We need the fork that joins a carbon tube to a universal joint, in the shaft that turns a picking robot's tool. All sizes count from the joint's middle.

- Cross: 18.9 mm between its faces on this fork's axis, with hardened 5 mm pins reaching 17.5 each way. Each runs in a closed needle bearing, 9 outside and 9 long.
- The opposite fork stands at right angles: ears 14 wide, 37 across, reaching 7 past the middle.
- The joint bends 36° in every direction.
- The tube, 20 × 17, starts 40 along the shaft. A sleeve of 20.3 bore and 24 outside spans 26 to 54 and joins the two.
- With the shaft pushed shut, a 13.6 mm spline comes down the tube to within 7 of the middle.
- Torque 15 N m, reversing at every pick.
- 200 a year.

Fork and hub share one axis, so the blank is turned, and the gap, ears and bearing bores are milled. The ears are narrow and the torque reverses, hence 7075-T6.

The gap is 19 mm and the fork 37 mm across, which makes each ear 9 mm thick, exactly a bearing's length. Bearing centres are 28 mm apart, so each takes 15 / 0.028 = 540 N. The ears are 14 mm wide and leave 2.5 mm beside the bearing. Its bore is 0.03 mm under size for a press fit. With the floor 18 mm from the middle, the forks meet only at 45°.

The hub tapers to 24 mm, flush with the sleeve, and ends in a 20 mm spigot 14 mm long for bonding. Over 13.5 mm of full contact the glue sees 2 × 15,000 / (π × 20² × 13.5) = 1.8 MPa. A 15 mm bore lets the spline's end through and vents the tube.

The model, in FreeCAD:

```python
"""Tube yoke."""

import FreeCAD as App
import Part
from FreeCAD import Vector

SIDES = (-1, 1)
LEAD_IN = 0.5
PRESS = 0.03  # the needle bearings' bores are so much under size
SLEEVE_D = 24
TUBE_D = 20
FORK_D, FORK_GAP, FORK_EAR, FORK_FLOOR, FORK_R, FORK_TIP_R = 37, 19, 14, 18, 4, 6
FORK_KNEE, YOKE_D = 9, 26
CUP_D = 9
CUP_LEAD_IN = 0.8
TUBE_YOKE_L, TUBE_SPIGOT_L, TUBE_YOKE_BORE = 26, 14, 15


def turned(*points):
    """A turned piece from its (radius, z) outline."""
    outline = [Vector(r, 0, z) for r, z in points]
    section = Part.Face(Part.makePolygon(outline + outline[:1]))
    return section.revolve(Vector(0, 0, 0), Vector(0, 0, 1), 360)


def seat(d, depth, lead_in=LEAD_IN):
    """A fitted bore with its lead-in, going down from the origin."""
    return turned((0, 0), (0, -depth), (d / 2, -depth), (d / 2, -lead_in), (d / 2 + lead_in, 0))


FORK_OUTLINE = ((FORK_D / 2, -FORK_EAR / 2), (FORK_D / 2, FORK_KNEE))
HUB_ROOT, SPIGOT_R = FORK_FLOOR + 3, TUBE_D / 2
TUBE_HUB = (
    (YOKE_D / 2, HUB_ROOT),
    (SLEEVE_D / 2, TUBE_YOKE_L),
    (SPIGOT_R, TUBE_YOKE_L),
    (SPIGOT_R, TUBE_YOKE_L + TUBE_SPIGOT_L - LEAD_IN),
    (SPIGOT_R - LEAD_IN, TUBE_YOKE_L + TUBE_SPIGOT_L),
)


def fork_gap():
    gap = Part.makeBox(FORK_GAP, 2 * FORK_D, 2 * FORK_D, Vector(-FORK_GAP / 2, -FORK_D, FORK_FLOOR - 2 * FORK_D))
    corners = [
        e for e in gap.Edges
        if abs(abs(e.CenterOfMass.x) - FORK_GAP / 2) < 1e-4 and abs(e.CenterOfMass.z - FORK_FLOOR) < 1e-4
    ]
    return gap.makeFillet(FORK_R, corners)


def fork_ears():
    """The yoke seen along its pin."""
    ear = Part.makeBox(2 * FORK_D, FORK_EAR, FORK_FLOOR + FORK_EAR / 2, Vector(-FORK_D, -FORK_EAR / 2, -FORK_EAR / 2))
    above = Part.makeBox(2 * FORK_D, 2 * FORK_D, 2 * FORK_D, Vector(-FORK_D, -FORK_D, FORK_FLOOR))
    ears = ear.fuse(above).removeSplitter()
    for z, radius in ((-FORK_EAR / 2, FORK_TIP_R), (FORK_FLOOR, FORK_R)):
        corners = [
            e for e in ears.Edges
            if abs(abs(e.CenterOfMass.y) - FORK_EAR / 2) < 1e-4 and abs(e.CenterOfMass.z - z) < 1e-4
        ]
        ears = ears.makeFillet(radius, corners)
    return ears


def yoke_blank(hub):
    """Fork and hub; the pin lies along x and the hub points along z."""
    yoke = turned((0, -FORK_EAR / 2), *FORK_OUTLINE, *hub, (0, hub[-1][1]))
    yoke = yoke.common(fork_ears())
    yoke = yoke.cut(fork_gap())
    for s in SIDES:
        cup = seat(CUP_D - PRESS, FORK_D / 2, CUP_LEAD_IN)
        cup.Placement = App.Placement(Vector(s * FORK_D / 2, 0, 0), App.Rotation(Vector(0, 1, 0), 90 * s))
        yoke = yoke.cut(cup)
    return yoke


yoke = yoke_blank(TUBE_HUB)
yoke = yoke.cut(Part.makeCylinder(TUBE_YOKE_BORE / 2, TUBE_YOKE_L + TUBE_SPIGOT_L))  # vents the tube and takes the spline's end

result = yoke.removeSplitter()
Part.show(result)
```
